An endless track drives one side of a pool robot over tiles, liner and concrete, and up walls.

Datum: the track's mid-plane, outward positive.

- It runs round two equal wheels at fixed centres, 263 mm apart, with axes 51 mm above the pool floor. Nothing can be adjusted.
- The wheels support it at 89.9 mm diameter. Each has 29 driving teeth, 3.6 mm high, 3 mm wide at the tip and 3.7 mm at the root, on a pitch of 10.3 mm at 47.4 mm radius.
- Flanges beside those teeth stand at −3.2 and +10.5 mm and may guide the track sideways.
- Each run should be pulled with about 40 N.
- The motor can put 89 N into it at its rating, and 170 N for a moment if it jams.
- It must grip wet, smooth surfaces without marking them.
- Chlorinated water up to 35 °C, sand, sun.
- Replaced by hand once the outer covers are off.
- Quantity: 80,000 a year.

With fixed wheels the track has to supply its own tension. It is injection moulded in TPU as an oval loop, 8 mm shorter than its path of 824 mm. The belt is 34 × 4.8 mm, so a stretch of 1 % gives 163 mm² × 0.01 × 25 MPa, about 40 N in each run. Moulded whole, the loop has no glued joint to open. It does have weld lines where the melt meets, but even 170 N on 163 mm² is only about 1 MPa, against some 30 MPa that TPU bears.

Inside are 80 teeth, 3.5 mm high, tapering from 5.3 to 3.4 mm. About 14 mesh on a wheel, so even 170 N is only some 12 N each. They are 12.6 mm wide and run between the wheel's flanges with 0.5 to 0.6 mm at each side, which keeps the track on.

Outside, 44 pairs of cross ribs stand 1.2 mm high, one pair every 19 mm. Belt and ribs together make the 6 mm between wheel and pool floor. The belt's edges are chamfered by 0.8 mm.

The model, in FreeCAD:

```python
"""Track. An endless belt, moulded short. Its mould is an oval, not a round ring"""

import math
import FreeCAD as App
import Part
from FreeCAD import Vector

AXLE_Y, AXLE_Z = 131.5, 51
TRACK_X, TRACK_W = 163, 34
TRACK_R, BELT = 45, 4.8
TRACK_Y = AXLE_Y - 2  # the track is moulded 8 short, and its wheels stretch it to about 40 N in each run; drawn at its free length
TREADS, TREAD_PHASE = 44, 4
TRACK_TEETH = 80
TOOTH_H = 3.5
WHEEL_X = 147.5
WHEEL_W = 26
RING_W = 9.5
WEB = 2.8


def move(x, y=0):
    return App.Placement(Vector(x, y, 0), App.Rotation())


def turn(angle):
    return App.Placement(Vector(0, 0, 0), App.Rotation(Vector(0, 0, 1), angle))


def round_the_track(r, count, phase=0.0):
    """Even places round the track at radius r, from its rear end; x points outward."""
    arc, run = math.pi * r, 2 * TRACK_Y
    places = []
    for k in range(count):
        s = (arc / 2 + phase + k * 2 * (arc + run) / count) % (2 * (arc + run))
        half, s = divmod(s, arc + run)
        angle = min(s, arc) / arc * 180 - 90
        places.append(turn(180 * half) * move(TRACK_Y - max(s - arc, 0)) * turn(angle) * move(r))
    return places


def oval(r):
    """A solid oval of end radius r, as wide as the track."""
    z = -TRACK_W / 2
    a, b = Vector(TRACK_Y, -r, z), Vector(TRACK_Y, r, z)
    c, d = Vector(-TRACK_Y, r, z), Vector(-TRACK_Y, -r, z)
    wire = Part.Wire([
        Part.Arc(a, Vector(TRACK_Y + r, 0, z), b).toShape(),
        Part.LineSegment(b, c).toShape(),
        Part.Arc(c, Vector(-TRACK_Y - r, 0, z), d).toShape(),
        Part.LineSegment(d, a).toShape(),
    ])
    return Part.Face(wire).extrude(Vector(0, 0, TRACK_W))


def prism(points, z0, z1):
    corners = [Vector(x, y, z0) for x, y in points]
    return Part.Face(Part.makePolygon(corners + corners[:1])).extrude(Vector(0, 0, z1 - z0))


first = WHEEL_X + RING_W + WEB + 0.6 - TRACK_X
last = WHEEL_X + WHEEL_W - 0.5 - TRACK_X
spacing = (4 * TRACK_Y + 2 * math.pi * AXLE_Z) / TREADS

belt = oval(TRACK_R + BELT)
rims = [e for e in belt.Edges if abs(e.CenterOfMass.z) > TRACK_W / 2 - 0.01]
belt = belt.makeChamfer(0.8, rims).cut(oval(TRACK_R))

# paired cross ribs
rib = prism([(0, -0.5), (0, 0.5), (-1.6, 0.95), (-1.6, -0.95)], -(TRACK_W / 2 - 1.2), TRACK_W / 2 - 1.2)
ribs = [
    rib.transformed((place * move(0, y)).toMatrix())
    for place in round_the_track(AXLE_Z, TREADS, (TREAD_PHASE - TRACK_Y - math.pi * AXLE_Z / 2) % spacing)
    for y in (-1.4, 1.4)
]

# driving teeth
tooth = prism([(0.5, -2.8), (0.5, 2.8), (-TOOTH_H, 1.7), (-TOOTH_H, -1.7)], first, last)
teeth = [
    tooth.transformed((place * move(-BELT / 2)).toMatrix())
    for place in round_the_track(TRACK_R + BELT / 2, TRACK_TEETH)
]

result = belt.multiFuse(ribs + teeth).removeSplitter()
Part.show(result)
```
